Please design the cover for a large traction battery box that rides outdoors under a vehicle's main beam. Nobody walks on it, but it must keep rain out and come off for service.

With zero at the box's centre, a foam seal 40 wide follows a rectangle through x = ±1,435 and y = ±1,255. Spacers 7 high and 14 across stand in the foam at 22 M6 threads: along y = ±1,255 at x = 0, ±478.3, ±956.7 and ±1,435, and along x = ±1,435 at y = ±251 and ±753. The welded rim may put a thread 1 mm out of place. The bolts have flanges of 14.2 mm.

Outer panels stand at x = ±1,472 and end 10 mm above the rim; don't rise above them. Two stiffening tubes will be welded underneath at x = ±478. The long sides of the box are at y = ±1,300. 40 a year.

Rim and spacers already give a level seat, so the cover can be a flat sheet. I make it from 3 mm S235: nothing loads it heavily, and the steel takes the welds of the stiffening tubes. On 7 mm spacers its top comes exactly level with the outer panels.

It measures 2,940 by 2,580 mm with 15 mm corners. That leaves 2 mm to the panels at each end and 10 mm to the box's long sides, while the sheet reaches 15 mm past the foam all round.

The 22 holes are 8.5 mm rather than a close fit for M6. A screw can then stand 1.25 mm off in any direction, which covers the rim's error, and the 14.2 mm flange still covers the hole. Sheet of 3 mm isn't rolled 2,580 mm wide, so the cover is made in two halves of 2,940 by 1,290 mm, each laser-cut from a 3,000 by 1,500 mm sheet. They're butt-welded along y = 0, where there is no hole. The seam runs unbroken from end to end, to keep rain out, and is ground flush on both faces, so that foam and tubes lie flat. The holes are drilled last, in one set-up on a gantry mill, when seam and tubes are welded: the rim's error leaves them only 0.25 mm to spare, and welds this long can shift them by more. The outer edges are broken by 0.3 mm, because the sheet weighs about 180 kg and is steadied by hand when it's lifted.

The part in CadQuery (millimetres):

```python
"""Pack lid. x and y run from the box's centre, but z from the ground: the rim lies at z = 1310."""

import cadquery as cq

EDGE_BREAK = 0.3  # on the cut edges that a hand meets
PACK_X = 1475
PACK_Y = 1300
PACK_TOP = 1320
PACK_T = 6
PACK_FACE_T = 3
PACK_IN = PACK_X - PACK_FACE_T - PACK_T
LID_LINE = (1435, 1255)
LID_HOLE_D = 8.5
PACK_LID_SCREWS = [(k * LID_LINE[0] / 3, s * LID_LINE[1]) for k in range(-3, 4) for s in (-1, 1)] + [(s * LID_LINE[0], k * LID_LINE[1] / 5) for k in (-3, -1, 1, 3) for s in (-1, 1)]


def pack_lid_blank():
    return (
        cq.Workplane("XY", origin=(0, 0, PACK_TOP))
        .rect(2 * (PACK_IN + PACK_T - 2), 2 * PACK_Y - 20)
        .extrude(-PACK_FACE_T)
        .edges("|Z")
        .fillet(15)
    )


result = (
    pack_lid_blank()
    .faces("<Z or >Z")
    .edges()
    .chamfer(EDGE_BREAK)
    .faces(">Z")
    .workplane(origin=(0, 0, PACK_TOP))
    .pushPoints(PACK_LID_SCREWS)
    .hole(LID_HOLE_D)
)
```
